The 24 V wiring of a rotary table meets in an enclosure on its leaning side wall, among chips and coolant, and this part is the enclosure's body; 12 a year. From its centre on the wall there is room for 132 mm rearward, 156 mm forward, 181 mm up and 187 mm down, including feet that hold it 3 mm off the wall; inside go a 220 x 250 mm terminal plate on standoffs 98 mm either side and 113 mm up and down, and a 3 mm gasket rim in the mouth. An M50 conduit enters from below, 13 mm forward and 67 mm off the wall, with a 57 mm hexagon nut inside, beside an M25 socket 78 mm forward and 45 mm off; four M16 glands enter from the rear, 95 and 125 mm below centre, 35 and 65 mm off the wall, and a spare 30 mm entry, shut by a blanking plug, is wanted on top.

Coolant must stay out, so I want one open side and no open joints elsewhere. The body is a tray folded from a single 1.5 mm sheet, with its four corner seams welded shut. The bend reliefs leave a three-cornered hole, about 4 mm a side, at the foot of each seam, so all four are filled with weld, at least 1.5 mm thick right to the hole's edge, before the box is painted. That leaves the mouth, the fitted entries and the standoff holes to seal.

It is 254 mm wide and 305 mm high. That leaves 15.5 mm on either side of the terminal plate, enough for the gland nuts and their wires, and 26 mm above and below it. On the wall there is still room above and below for the feet.

The depth is 120 mm. The conduit's nut is 66 mm over its corners and reaches 97 mm from the floor, which leaves 20 mm to the rim.

All entry holes and the four standoff holes are laser-cut in the flat, so they need no drilling. DC01 folds to a 1.5 mm inside radius. The weld seams are dressed and the corner points ground off, because hands reach in here, and the box is then painted.

The part in CadQuery (millimetres):

```python
"""Junction box.

x points forward, y up the wall and z out of it; z = 0 is the floor's outside, 3 mm off the wall.
"""

import cadquery as cq

SHEET_BREAK = 0.3  # chamfer on the edges along the corner seams
SOCKET_HOLE = 25.5
SHEET, SEAM = 1.5, 0.2  # thickness; the gap of a corner that is welded
BEND, RELIEF = 2 * SHEET, 2 * SHEET + 1  # outside radius of the bends; depth of a bend's relief
BLUNT = BEND + RELIEF  # so far back, along its three edges, the point of a welded corner is ground off
CORNER_WELD = (3.99, 4.9)  # width and height of the weld that fills a bend relief; wider, it would stand proud of the bends
BOX_W = 254
BOX_H = 305
BOX_DEEP = 120
FOOT_T = 3
SEAL_AT, ENTRY_AT, SOCKET_AT = (-90, 58), (13, 67), (78, 45)  # across the box, out of the wall
GLAND_AT = [(s, h) for s in (-125, -95) for h in (35, 65)]  # on the rear side
CHASSIS_BOLTS = [(a * 98, b * 113) for a in (-1, 1) for b in (-1, 1)]
ENTRY_D = 50
BUTTON_HOLE = 30.5
STANDOFF_D = 7.1


def channel(plane, half, depth, reach):
    """A bent strip with two upright sides, reaching equally far to both sides of the plane.

    The side at -half thins toward its top; pan() fills it out.
    """
    return (
        cq.Workplane(plane)
        .moveTo(-half, depth)
        .lineTo(-half, BEND)
        .tangentArcPoint((BEND - half, 0), relative=False)
        .lineTo(half - BEND, 0)
        .tangentArcPoint((half, BEND), relative=False)
        .lineTo(half, depth)
        .lineTo(half - SHEET, depth)
        .lineTo(half - SHEET, BEND)
        .tangentArcPoint((half - BEND, SHEET), relative=False)
        .lineTo(BEND - half, SHEET)
        .tangentArcPoint((SHEET - half, BEND), relative=False)
        .close()
        .extrude(reach, both=True)
    )


def pan(width, height, depth):
    """A folded tray, its floor's outside on z = 0; its corners are closed but for the weld gaps and the bend reliefs."""
    x, y = width / 2, height / 2
    tray = channel("XZ", x, depth, y - BEND).union(channel("YZ", y, depth, x - BEND))
    for side in (-1, 1):
        x_wall = (
            cq.Workplane("XY", origin=(side * (x - SHEET / 2), 0, RELIEF))
            .box(SHEET, 2 * (y - SHEET - SEAM), depth - RELIEF, centered=(True, True, False))
            .edges("|Z")
            .edges(">X" if side > 0 else "<X")
            .chamfer(SHEET_BREAK)
        )
        y_wall = (
            cq.Workplane("XY", origin=(0, side * (y - SHEET / 2), RELIEF))
            .box(width, SHEET, depth - RELIEF, centered=(True, True, False))
            .edges("|Z")
            .chamfer(SHEET_BREAK)
        )
        tray = tray.union(x_wall).union(y_wall)
    return tray


def blunt_corners(tray, width, height):
    """Grinds the points off a tray's corners, where two bends meet."""
    for a in (-1, 1):
        for b in (-1, 1):
            plane = cq.Plane(origin=(a * width / 2, b * height / 2, BLUNT), normal=(a, b, -1))
            tray = tray.cut(cq.Workplane(plane).rect(6 * BLUNT, 6 * BLUNT).extrude(3 * BLUNT))
    return tray


def folded_junction_box():
    seal = (
        cq.Workplane("XZ", origin=(0, BOX_H / 2, 0))
        .center(SEAL_AT[0], SEAL_AT[1] - FOOT_T)
        .circle(BUTTON_HOLE / 2)
        .extrude(SHEET)
    )
    front = cq.Workplane("XZ", origin=(0, -BOX_H / 2, 0))
    entry = front.moveTo(ENTRY_AT[0], ENTRY_AT[1] - FOOT_T).circle((ENTRY_D + 0.5) / 2).extrude(-SHEET)
    socket = (
        cq.Workplane("XZ", origin=(0, -BOX_H / 2, 0))
        .moveTo(SOCKET_AT[0], SOCKET_AT[1] - FOOT_T)
        .circle(SOCKET_HOLE / 2)
        .extrude(-SHEET)
    )
    glands = (
        cq.Workplane("YZ", origin=(-BOX_W / 2, 0, 0))
        .pushPoints([(s, h - FOOT_T) for s, h in GLAND_AT])
        .circle(16.5 / 2)
        .extrude(SHEET)
    )
    bolts = cq.Workplane("XY").pushPoints(CHASSIS_BOLTS).circle(STANDOFF_D / 2).extrude(SHEET)
    return pan(BOX_W, BOX_H, BOX_DEEP).cut(seal).cut(entry).cut(socket).cut(glands).cut(bolts)


def corner_welds():
    """Fills the bend reliefs, which would let coolant in at the foot of each seam."""
    size, high = CORNER_WELD
    corners = [(a * (BOX_W - size) / 2, b * (BOX_H - size) / 2) for a in (-1, 1) for b in (-1, 1)]
    return cq.Workplane("XY").pushPoints(corners).rect(size, size).extrude(high)


welds = blunt_corners(corner_welds(), BOX_W, BOX_H)  # ground flush with the tray's corners
result = blunt_corners(folded_junction_box(), BOX_W, BOX_H).union(welds)
```
